A drone's motor sits on a mount of two plates, 22 mm apart and 31 mm wide, which must grip a 16 mm laminate tube running midway between them. This part is one half of a two-part grip, used in pairs above and below the tube at two places 37.5 mm apart along it; M2.5 screws pass through both plates and both halves, 11 mm to each side of the tube's axis, and give about 300 N each. The mount must turn freely for levelling while the screws are loose, then hold 0.8 N m about the tube when a hand presses on its edge, despite constant vibration; at sixteen a craft, 2,400 are needed a year.

Grip comes from screw tension, so the material must not creep and let the tension fade. That rules out a printed plastic block and leads to aluminium 6061-T6.

Each half is 27 mm wide and 10.75 mm high, with half of a 16 mm bore. Two halves leave a 0.5 mm gap, so the screws close them on the tube and not on each other.

Two screws give 600 N at each place. With a friction of 0.2, four halves hold 4 × 600 × 0.2 × 8 mm = 3.8 N m, well over the 0.8 N m asked.

The profile is the same through its 5 mm thickness, so many halves are routed from one plate in a single set-up. The two 2.7 mm screw holes run across that thickness and are drilled afterwards in a jig. One face has a 0.3 mm chamfer. The pieces are tumbled and anodised black.

The part in FreeCAD (millimetres):

```python
"""Tip clamp. One half; the tube's axis is x, and the chamfered face is the outer one."""

import math

import FreeCAD as App
import Part
from FreeCAD import Vector

M25_CLEAR = 2.7
TUBE_D = 16
MOUNT_PITCH_W = 22
CLAMP_W, CLAMP_H, CLAMP_T, CLAMP_GAP, CLAMP_CHAMFER = 27, 22, 5, 0.5, 0.3

x = -CLAMP_T / 2
z_low, z_top = CLAMP_GAP / 2, CLAMP_H / 2
y_tube = math.sqrt((TUBE_D / 2) ** 2 - z_low ** 2)

outline = Part.makePolygon([
    Vector(x, y_tube, z_low),
    Vector(x, CLAMP_W / 2, z_low),
    Vector(x, CLAMP_W / 2, z_top),
    Vector(x, -CLAMP_W / 2, z_top),
    Vector(x, -CLAMP_W / 2, z_low),
    Vector(x, -y_tube, z_low),
])
tube = Part.Arc(
    Vector(x, -y_tube, z_low), Vector(x, 0, TUBE_D / 2), Vector(x, y_tube, z_low)
).toShape()
clamp = Part.Face(Part.Wire(outline.Edges + [tube])).extrude(Vector(CLAMP_T, 0, 0))

outer_edges = [e for e in clamp.Edges if e.CenterOfMass.x > CLAMP_T / 2 - 0.01]
clamp = clamp.makeChamfer(CLAMP_CHAMFER, outer_edges)

for y in (-MOUNT_PITCH_W / 2, MOUNT_PITCH_W / 2):
    clamp = clamp.cut(Part.makeCylinder(M25_CLEAR / 2, CLAMP_H, Vector(0, y, -CLAMP_H / 4)))

result = clamp
Part.show(result)
```
